At each end of a tilt shaft a nut holds an arm. A cap must keep weather off it. Heights are from the arm's outer face, on the shaft's axis.

- Nut: 32 mm across, to 9.6 mm. Shaft: 20 mm across, to 12 mm.
- Two M3 threads in the arm, 23 mm either side of the axis.
- Flat face for the cap's foot: 59 mm across.
- Ring gasket of 1.5 mm silicone, 36 to 55.4 mm across, to be squeezed to 1.2 mm.
- The cap may rise 40 mm.
- The same tool must also yield the other end's cap. That one is later machined for an M16 × 1.5 cable gland, pointing sideways, square to the line of screws, 12.5 mm above the cap's foot, with a 22.4 mm seat. It also houses a 12 × 14 × 5 mm connector.
- Rain, sun, knocks.
- 2,000 a year of each cap.

Two caps from one tool make 4,000 castings a year, which pays for a die. A380 fills thin walls and stands knocks; powder coating protects it.

The cap is a cone, 58 mm across at the foot, with walls of about 3 mm over nut and shaft. Across it runs a bar 50 mm long, 27 mm wide and 26.5 mm high. The bar is there for the other cap: its end takes the gland's seat, its end wall is 5.5 mm thick for the thread, and its hollow takes the connector. On this cap it stays closed.

That seat sets the bar's height. It reaches 12.5 + 11.2 = 23.7 mm above the foot, and the end's flat stops where the bevel begins, 2.5 mm below the bar's top. On a bar 23 mm high the flat would stop at 20.5 mm. That is 3.2 mm short and level with the top of the thread, so rain could pass the gland there. At 26.5 mm the bevel begins at 24 mm, just above the seat, and the cap rises 27.7 mm from the arm, of the 40 allowed.

A lip 1.1 mm wide and 1.2 mm deep runs round the foot outside the gasket. It lands on the arm and sets the squeeze, however hard the screws are pulled. The screw heads sit in pockets over 3 mm of metal, beside the bar. Drafted walls let the casting leave the die, and it needs no machining.

The part in FreeCAD (millimetres):

```python
"""Hub cap. z = 0 is its foot, 1.2 mm above the arm's outer face; the lip reaches down to that face."""

import math
import FreeCAD as App
import Part
from FreeCAD import Vector

DRAFT = 1.5  # outer walls of castings and mouldings
GASKET_GAP = 1.2
LIP_W = 1.1
CLEAR = {3: 3.4, 4: 4.5, 5: 5.5, 8: 9}  # ISO 273 clearance holes
HUB_R, HUB_RIM, HUB_DOME, HUB_CROWN, HUB_SCREW = 29, 6, 19, 15, 23
BAR_L = 50
BAR_W = 27
BAR_H = 26.5  # the bevel begins above the gland's seat, which reaches 23.7 on the other cap
BAR_BEVEL = (2.5, 1)


def tan(degrees):
    return math.tan(math.radians(degrees))


def slab(x0, x1, y0, y1, radius, z):
    """A rectangle with round corners, at height z."""
    r, up = radius, Vector(0, 0, 1)
    return Part.Wire([
        Part.makeLine(Vector(x0 + r, y0, z), Vector(x1 - r, y0, z)),
        Part.makeCircle(r, Vector(x1 - r, y0 + r, z), up, 270, 360),
        Part.makeLine(Vector(x1, y0 + r, z), Vector(x1, y1 - r, z)),
        Part.makeCircle(r, Vector(x1 - r, y1 - r, z), up, 0, 90),
        Part.makeLine(Vector(x1 - r, y1, z), Vector(x0 + r, y1, z)),
        Part.makeCircle(r, Vector(x0 + r, y1 - r, z), up, 90, 180),
        Part.makeLine(Vector(x0, y1 - r, z), Vector(x0, y0 + r, z)),
        Part.makeCircle(r, Vector(x0 + r, y0 + r, z), up, 180, 270),
    ])


def tapered(x0, x1, y0, y1, radius, z0, z1, draft):
    """A block with round corners that narrows from z0 to z1 by its draft."""
    s = abs(z1 - z0) * tan(draft)
    return Part.makeLoft([
        slab(x0, x1, y0, y1, radius, z0),
        slab(x0 + s, x1 - s, y0 + s, y1 - s, max(radius - s, 0.6), z1),
    ], True, True)


def peg(x, d, z0, z1, draft):
    """A boss or core pin at x, d across at z0, that narrows toward z1 by its draft."""
    return Part.makeCone(d / 2, d / 2 - (z1 - z0) * tan(draft), z1 - z0, Vector(x, 0, z0))


HUB_SEAT = 3


def hub_room():
    rim = Part.makeCone(HUB_R - 3.5, HUB_R - 3.7, HUB_RIM - 0.5)
    dome = Part.makeCone(HUB_R - 3.7, HUB_CROWN - 1, HUB_DOME - HUB_RIM - 2.5, Vector(0, 0, HUB_RIM - 0.5))
    room = rim.fuse(dome).removeSplitter()
    room = room.fuse(tapered(3 - BAR_W / 2, BAR_W / 2 - 3, -30, 30, 2, 0, BAR_H - 2.5, 2)).removeSplitter()
    room = room.common(tapered(-40, 40, 5.5 - BAR_L / 2, BAR_L / 2 - 5.5, 2, 0, BAR_H, 2))
    for x in (-HUB_SCREW, HUB_SCREW):
        room = room.cut(peg(x, 10, 0, BAR_H, -3))
    return room.removeSplitter()


def section(x, y, z):
    return slab(x - BAR_W / 2, BAR_W / 2 - x, y - BAR_L / 2, BAR_L / 2 - y, 2, z)


lean = (BAR_H - BAR_BEVEL[0]) * tan(DRAFT)
bar = Part.makeLoft([
    section(0, 0, 0),
    section(lean, lean, BAR_H - BAR_BEVEL[0]),
    section(lean + BAR_BEVEL[0], lean + BAR_BEVEL[1], BAR_H),
], True, True)

rim = Part.makeCone(HUB_R, HUB_R - 0.2, HUB_RIM)
dome = Part.makeCone(HUB_R - 0.2, HUB_CROWN, HUB_DOME - HUB_RIM, Vector(0, 0, HUB_RIM))
cap = rim.fuse(dome).removeSplitter()
cap = cap.fuse(bar).removeSplitter()
cap = cap.cut(hub_room())

foot = Vector(0, 0, -GASKET_GAP)
lip = Part.makeCylinder(HUB_R, GASKET_GAP, foot).cut(Part.makeCylinder(HUB_R - LIP_W, GASKET_GAP, foot))
cap = cap.fuse(lip).removeSplitter()

for x in (-HUB_SCREW, HUB_SCREW):
    cap = cap.cut(peg(x, 6.2, HUB_SEAT, BAR_H, -3))
    cap = cap.cut(peg(x, CLEAR[3] + 0.3, 0, HUB_SEAT, 3))

result = cap.removeSplitter()
Part.show(result)
```
